- Swinging gear case for a robot's right drive wheel; it swings 29 degrees.
- Datum: wheel axis; x to the pivot, y up, z outboard. The wheel's hub begins at z = -5.4, its tyre (radius 32.5) at -0.7.
- Pivot at x = 51.9. The seat there, half in the chassis and half in a cover, is a 27.8 mm bore, z -19.2 to -17. The lid carries the outer journal, an 8 mm stub at z 16.1 to 19.
- Motor on the pivot: 24.4 mm can, face at z = 0, pilot 7.4 mm, two M2.5 holes 17 mm apart.
- Gear pins, 2 mm, at x = 18.9 and 36.9. Gear radii from the wheel axis: 15.2, 14.8, 12.4. Gears fill z 1.95 to 11.85; a lid closes at z = 12.
- Output bush: 10 mm outside, 4 long, ending at z = -5.
- Spring: 11.6 N, hooked 29 mm from the pivot, 81 degrees up from x, at z = 9.7.
- On the same line, 35 mm out: drop switch (z = 2.9) and lower stop (z below -0.5). The upper stop, a rib of the cover at z 0.8 to 2.2, meets the case's wall 17.6 mm above the wheel axis.
- Tyre load 15 N at z = -8.2; stall torque 0.5 N m.
- Hair, dust, grease (synthetic PAO, safe on plastics). 200,000 a year.

One moulding has to hold the shafts in line, carry the motor and act as the hinge. I use ABS with 1.8 mm walls, which the draft thins to 1.4 mm at the rim: a tub that follows the gears with about 0.6 mm of room and opens toward the lid, so the core forms the whole gear room.

On the other side a sleeve of 29.2 mm surrounds the motor. It steps down to a 27.4 mm journal, which runs in the bore of chassis and cover with 0.2 mm all round. The motor thus needs no bracket, and its weight sits on the pivot. A 12.8 mm neck holds the output bush close to the wheel.

A horn, 4.4 mm thick, rises from the pivot. Its 4.5 mm peg takes the spring 5.3 mm from the horn's face: 11.6 N x 5.3 mm over 8.9 mm³ is 7 MPa. A sharp corner at the root would about double that, to 14 MPa, too much for a lasting load on ABS, and in time the peg might crack off. So a 0.9 mm fillet runs round the root. The peg's thin part then ends 4.4 mm from the spring, where it bears 5.7 MPa; the fillet raises this about 1.4 times, to 8 MPa, which ABS can carry for good. The horn is wide enough: it reaches 3.6 mm to each side of the peg's middle, and the fillet 3.15 mm. The horn's tip presses the drop switch, and a 3 mm stub on it meets the lower stop. Three ears take the lid's screws.

The part in FreeCAD (millimetres):

```python
"""Right wheel arm."""

import FreeCAD as App
import Part
from FreeCAD import Vector
from math import acos, asin, atan2, cos, degrees, dist, radians, sin, tan

DRAFT = 0.6
GATE_ROOM = 0.5  # depth of the recess that faces a gate's vestige
CASE_ROOT = 0.9
PILOT = {2.2: 1.7, 2.9: 2.3}  # cored holes for thread-forming screws
CLEAR = {2.2: 2.5, 2.5: 2.8, 2.9: 3.3}
BOSS = {2.2: 5.2, 2.9: 6.6}
PINION, FIRST_WHEEL, FIRST_PINION = (12, 0.5), (48, 0.5), (12, 0.6)
SECOND_WHEEL, SECOND_PINION, OUTPUT_WHEEL = (48, 0.6), (12, 0.7), (42, 0.7)
SHIFT = 0.3
CASE_FLOOR = 1.8
CASE_RIM = 12
CASE_WALL = 1.8
CASE_NECK = 5
PIN_D = 2
PIN_L = 14
PIN_SHIFT = 0.7
NECK_D = 12.8
NECK_BUSH = (8, 10, 4)
BUSH_PRESS = 0.06
PIN_PRESS = 0.02
GATE_R, GATE_PAD = 3.6, 2.6  # a pad beside a gear's hub takes the gate, whose vestige runs in a groove
MOTOR_PITCH = 17
MOTOR_PILOT = 7.6
WHEEL_D = 65
CASE_Y, PIVOT_Z, WHEEL_DROP = 120.7, 27, 26
MOTOR_D = 24.4
SLEEVE_R = 14.6
SEAT_R = 13.7
WELL = (-35, 67.2, 103.7, 137.2)
PEG_R, PEG_D, HORN_R, HORN_TIP, HORN_T = 29, 4.4, 35, 2.5, 4.4


def polar(r, angle, about=(0, 0)):
    return about[0] + r * cos(radians(angle)), about[1] + r * sin(radians(angle))


def centres(a, b):
    return (a[0] + b[0]) * a[1] / 2


def tip_r(gear, shift=-SHIFT):
    return gear[1] * (gear[0] / 2 + 1 + shift)


def train(steps):
    """The shafts of a gear train, from the output at the origin to the motor."""
    shafts = [(0, 0)]
    for a, b in steps:
        shafts.append((shafts[-1][0] + centres(a, b), 0))
    return shafts


SLOW_STEPS = [(OUTPUT_WHEEL, SECOND_PINION), (SECOND_WHEEL, FIRST_PINION), (FIRST_WHEEL, PINION)]
WHEEL_SHAFTS = train(SLOW_STEPS)
SLOW_ROOM = [tip_r(g) + 0.6 for g in (OUTPUT_WHEEL, SECOND_WHEEL, FIRST_WHEEL)]
WHEEL_ROOM = [*SLOW_ROOM, SLEEVE_R - CASE_WALL]
WHEEL_EARS = [(-18.9, 0), (38, 16.9), (38, -16.9)]
ARM = WHEEL_SHAFTS[-1][0]
ARM_UP = degrees(asin((WHEEL_D / 2 - PIVOT_Z) / ARM))
ARM_SWING = ARM_UP + degrees(asin((WHEEL_DROP - WHEEL_D / 2 + PIVOT_Z) / ARM))


def belt(circles, z):
    """The outline of a taut band round circles (centre, radius), given anticlockwise."""
    normals = [degrees(atan2(q[1] - p[1], q[0] - p[0]) - acos((a - b) / dist(p, q)))
               for (p, a), (q, b) in zip(circles, [*circles[1:], circles[0]])]
    edges = []
    for k, (p, r) in enumerate(circles):
        q, b = circles[(k + 1) % len(circles)]
        sweep = (normals[k] - normals[k - 1]) % 360
        start, middle, end = [Vector(*polar(r, angle, p), z)
                              for angle in (normals[k - 1], normals[k - 1] + sweep / 2, normals[k])]
        edges.append(Part.Arc(start, middle, end).toShape())
        edges.append(Part.LineSegment(end, Vector(*polar(b, normals[k], q), z)).toShape())
    return Part.Wire(edges)


def prism(circles, z0, z1, angle=DRAFT):
    """A solid that is true to the belt at z0 and leans in by the angle toward z1."""
    lean = abs(z1 - z0) * tan(radians(angle))
    return Part.makeLoft([belt(circles, z0), belt([(p, r - lean) for p, r in circles], z1)], True, True)


def cone(d, at, z0, z1, angle=DRAFT):
    """A round boss or core of diameter d at z0 that leans in by the angle toward z1."""
    h = abs(z1 - z0)
    way = 1 if z1 > z0 else -1
    return Part.makeCone(d / 2, d / 2 - h * tan(radians(angle)), h, Vector(*at, z0), Vector(0, 0, way))


def bore(d, at, z0, z1):
    return Part.makeCylinder(d / 2, z1 - z0, Vector(*at, z0))


def level(edges, z):
    return [e for e in edges if all(abs(v.Z - z) < 1e-3 for v in e.Vertexes)]


def rooted(solid, foot, r):
    """A boss with a fillet round its root on the face at height foot."""
    below = foot - 1 if solid.CenterOfMass.z > foot else foot
    plate = Part.makeBox(200, 200, 1, Vector(-100, -100, below))
    stood = plate.fuse(solid)
    root = [e for e in level(stood.Edges, foot) if isinstance(e.Curve, Part.Circle)]
    return stood.makeFillet(r, root).cut(plate)


def case_plan(grow=0):
    return [(WHEEL_SHAFTS[k], WHEEL_ROOM[k] + grow) for k in (0, 1, 3, 1)]


def make_right_wheel_arm():
    pivot, aim = WHEEL_SHAFTS[-1], 90 + ARM_UP - ARM_SWING / 2
    shoulder = WELL[2] + 0.5 - CASE_Y
    tip = polar(HORN_R, aim, pivot)

    def horn(inset):
        return [(pivot, 9 - inset), (tip, HORN_TIP - inset)]

    # gear case
    body = prism(case_plan(CASE_WALL), 0, CASE_RIM, 1)
    for ear in WHEEL_EARS:
        body = body.fuse(cone(BOSS[2.2] + 0.4, ear, 0, CASE_RIM, 1))
    # the horn carries the spring's peg, presses the drop switch, and meets the lower stop with its stub
    body = body.fuse(prism(horn(0), 0, HORN_T)).removeSplitter()
    body = body.fuse(cone(2 * HORN_TIP, tip, 0, -3)).removeSplitter()

    room = prism(case_plan(0.15), CASE_RIM, CASE_FLOOR, 1)
    body = body.cut(room.makeFillet(CASE_ROOT, level(room.Edges, CASE_FLOOR)))
    body = body.fuse(rooted(cone(NECK_D, (0, 0), 0, -CASE_NECK), 0, CASE_ROOT)).removeSplitter()
    body = body.cut(cone(NECK_BUSH[1] - BUSH_PRESS / 3, (0, 0), -CASE_NECK, NECK_BUSH[2] - CASE_NECK, 0.5))
    body = body.cut(cone(NECK_BUSH[0] + 0.7, (0, 0), CASE_FLOOR, -CASE_NECK))

    # blind seats for the two pins
    for shaft in WHEEL_SHAFTS[1:3]:
        body = body.cut(bore(PIN_D - PIN_PRESS, shaft, PIN_SHIFT, PIN_SHIFT + PIN_L + 0.1))
    groove = bore(2 * GATE_R + GATE_PAD + 0.4, WHEEL_SHAFTS[2], CASE_FLOOR - GATE_ROOM, CASE_FLOOR)
    groove = groove.cut(bore(5.2, WHEEL_SHAFTS[2], CASE_FLOOR - GATE_ROOM, CASE_FLOOR))
    body = body.cut(groove)
    for ear in WHEEL_EARS:
        body = body.cut(cone(PILOT[2.2] + 0.2, ear, CASE_RIM, 0))

    # the peg bears the spring's lasting pull, so its root is rounded
    peg = cone(PEG_D + 0.1, polar(PEG_R, aim, pivot), HORN_T, WELL[3] - 0.8 - CASE_Y)
    body = body.fuse(rooted(peg, HORN_T, CASE_ROOT)).removeSplitter()

    # the motor's sleeve is the inner journal
    sleeve = cone(2 * SLEEVE_R, pivot, 0, shoulder, 1)
    body = body.fuse(sleeve).removeSplitter()
    plan = prism(case_plan(CASE_WALL - 0.3), 0, -1, 3).fuse(prism(horn(0.3), 0, -1, 3)).removeSplitter()
    body = body.fuse(rooted(sleeve, 0, CASE_ROOT).common(plan)).removeSplitter()
    body = body.fuse(cone(2 * SEAT_R, pivot, shoulder, shoulder - 3, 1)).removeSplitter()
    seat = cone(MOTOR_D + 0.2, pivot, 0, shoulder - 3, -0.9)
    body = body.cut(seat.makeFillet(CASE_ROOT - 0.1, level(seat.Edges, 0)))

    body = body.cut(bore(MOTOR_PILOT, pivot, 0, CASE_FLOOR))
    for s in (1, -1):
        body = body.cut(bore(CLEAR[2.5], (pivot[0], s * MOTOR_PITCH / 2), 0, CASE_FLOOR))
    return body.removeSplitter()


result = make_right_wheel_arm()
Part.show(result)
```
